Used pipette tips are pushed off by a sleeve round each probe. This part drives the sleeve: as the probe rises to the top, a fixed guide above stops the part while the probe goes on by 6 mm.

Datum: the probe's axis and the underside of its block.
- The block is 42 mm high, and its top touches the guide at the end of travel. One side, 12.5 mm from the axis, has a groove 5.2 mm wide, whose floor is 9 mm from the axis.
- A 4.5 mm tube runs down the axis.
- The sleeve, 8 mm outside and 6.4 inside, hangs below and is joined to this part.
- A spring round the tube, 4.9 mm inside and 5.9 outside, pushes the part up against the block.
- Neighbouring probes are 9 mm away, square to the groove's direction. Their blocks are 8.6 mm wide that way, and each probe rises and falls by itself.
- Pushing force: 20 N. Water and ethanol may splash it.
- 1,600 a year.

An L of sheet joins the two places that matter, the guide above and the sleeve round the tube. It is laser-cut from 1.5 mm stainless steel 304 and bent once; the same steel welds easily to a stainless sleeve.

The upright is 5 mm wide and runs in the 5.2 mm groove, so the part can't turn. It ends 48 mm up, 6 mm above the block, and that difference is the ejecting stroke. Its outer face stays 0.5 mm inside the block's side.

The foot widens to 12 x 8 mm under the block, as wide as the sleeve, and leaves 1 mm to the next probe's foot. When that probe stands lower, its block passes the foot with 9 - 4 - 4.3 = 0.7 mm to spare. Its 4.8 mm hole slides on the tube and is smaller than the spring, which can bear on the rim.

The weakest section is where the foot narrows to 5 mm, 5.25 mm from the upright's middle: 20 x 5.25 / (5 x 1.5² / 6) = 56 MPa, about a quarter of the steel's yield.

The model, in FreeCAD:

```python
"""Ejector finger."""

import math

import FreeCAD as App
import Part
from FreeCAD import Vector

EJECT = 6
PROBE_H = 42
FINGER_GROOVE_X = -9
FINGER_W = 5
TUBE_D = 4.5
SLEEVE_D = 8
FINGER_T = 1.5
FINGER_X = FINGER_GROOVE_X - 1.5 * FINGER_T


def folded(x, top, width, thickness):
    """Sheet along a centre line, bent at an inside radius of one thickness."""
    y = -width / 2
    outer, inner = x - thickness / 2, x + thickness / 2
    bend_x, bend_z = inner + thickness, thickness

    def on_bend(radius):
        d = radius * math.sqrt(0.5)
        return Vector(bend_x - d, y, bend_z - d)

    a = Vector(0, y, -thickness)
    b = Vector(bend_x, y, -thickness)
    c = Vector(outer, y, bend_z)
    d = Vector(outer, y, top)
    e = Vector(inner, y, top)
    f = Vector(inner, y, bend_z)
    g = Vector(bend_x, y, 0)
    h = Vector(0, y, 0)
    section = Part.Wire([
        Part.LineSegment(a, b).toShape(),
        Part.Arc(b, on_bend(2 * thickness), c).toShape(),
        Part.LineSegment(c, d).toShape(),
        Part.LineSegment(d, e).toShape(),
        Part.LineSegment(e, f).toShape(),
        Part.Arc(f, on_bend(thickness), g).toShape(),
        Part.LineSegment(g, h).toShape(),
        Part.LineSegment(h, a).toShape(),
    ])
    return Part.Face(section).extrude(Vector(0, width, 0))


finger = folded(FINGER_X, PROBE_H + EJECT, FINGER_W, FINGER_T)
finger = finger.fuse(Part.makeBox(12, SLEEVE_D, FINGER_T, Vector(-6, -SLEEVE_D / 2, -FINGER_T)))
finger = finger.cut(Part.makeCylinder((TUBE_D + 0.3) / 2, FINGER_T, Vector(0, 0, -FINGER_T)))

result = finger.removeSplitter()
Part.show(result)
```
